The top plate of a robot's pedestal overhangs its central tube, and the robot's three foot bolts pull on that overhang. I want ribs beneath it; you design the rib.

Measure from the tube's axis and from the plate's underside. The tube is 190 mm outside diameter and runs 330 mm down. The bolts sit at a radius of 250 mm. Two ribs share each bolt, standing radially 20° to either side of it. The plate's edge there is at least 260 mm from the axis. Tube and plate are already joined by a weld in the corner between them, which the rib must not foul.

An accelerating arm puts up to 13.3 kN on one bolt, so 6.7 kN on each rib, up or down. Six ribs per pedestal make 2,400 a year.

With 6.7 kN acting about 140 mm out from the tube, the rib is a short bracket whose depth should grow toward the tube. It is a near-triangle, 140 mm along the plate and 110 mm down the tube, cut from 12 mm S235. Its end at 235 mm radius lies level with the bolt and stays under the plate.

The inner corner is cut off by 16 mm each way to clear the weld between tube and plate. That leaves 94 mm of height joined to the tube, where bending is 6,700 × 140 / (12 × 94² / 6) = 53 MPa.

Both tips end in a blunt 12 mm edge instead of a point, which a weld would burn away.

At 2,400 a year the flat outline is laser cut, with no bends or holes. All six ribs are the same, since the shape has no left or right hand. They are painted with the welded pedestal.

The model, in build123d:

```python
"""Pedestal gusset. Its inner corner is cut off to clear the tube's weld.

x runs outward from the tube's face, 95 mm from the tube's axis; y points up, with the plate's underside at 0; z is the rib's thickness.
"""

from build123d import *

HERE = Location()
CUT = Mode.SUBTRACT
STANDING = (Align.CENTER, Align.CENTER, Align.MIN)


def up(z):
    return Pos(0, 0, z)


def outline(corners):
    """A sketch through corners (x, y) or (x, y, radius)."""
    with BuildSketch() as sketch:
        with BuildLine():
            Polyline(*[c[:2] for c in corners], close=True)
        make_face()
        for x, y, r in (c for c in corners if len(c) == 3):
            fillet(sketch.vertices().sort_by_distance((x, y, 0))[0], r)
    return sketch.sketch


def prism(sketch, z0, z1, at=HERE, mode=Mode.ADD):
    extrude(sketch.moved(at * up(z0)), z1 - z0, dir=at.z_axis.direction, mode=mode)


def rod(d, z0, z1, at=HERE, mode=Mode.ADD, spots=((0, 0),)):
    with Locations(*[at * Pos(x, y, z0) for x, y in spots]):
        Cylinder(d / 2, z1 - z0, align=STANDING, mode=mode)


GUSSET_T, GUSSET_L, GUSSET_H, GUSSET_TOE, GUSSET_SNIPE = 12, 140, 110, 12, 16


def plate(sketch, thickness, *holes):
    """holes: (diameter, places)"""
    with BuildPart() as piece:
        prism(sketch, 0, thickness)
        for d, spots in holes:
            rod(d, 0, thickness, mode=CUT, spots=spots)
    return piece.part


result = plate(outline([(0, -GUSSET_SNIPE), (0, -GUSSET_H), (GUSSET_TOE, -GUSSET_H), (GUSSET_L, -GUSSET_TOE), (GUSSET_L, 0), (GUSSET_SNIPE, 0)]), GUSSET_T)
```
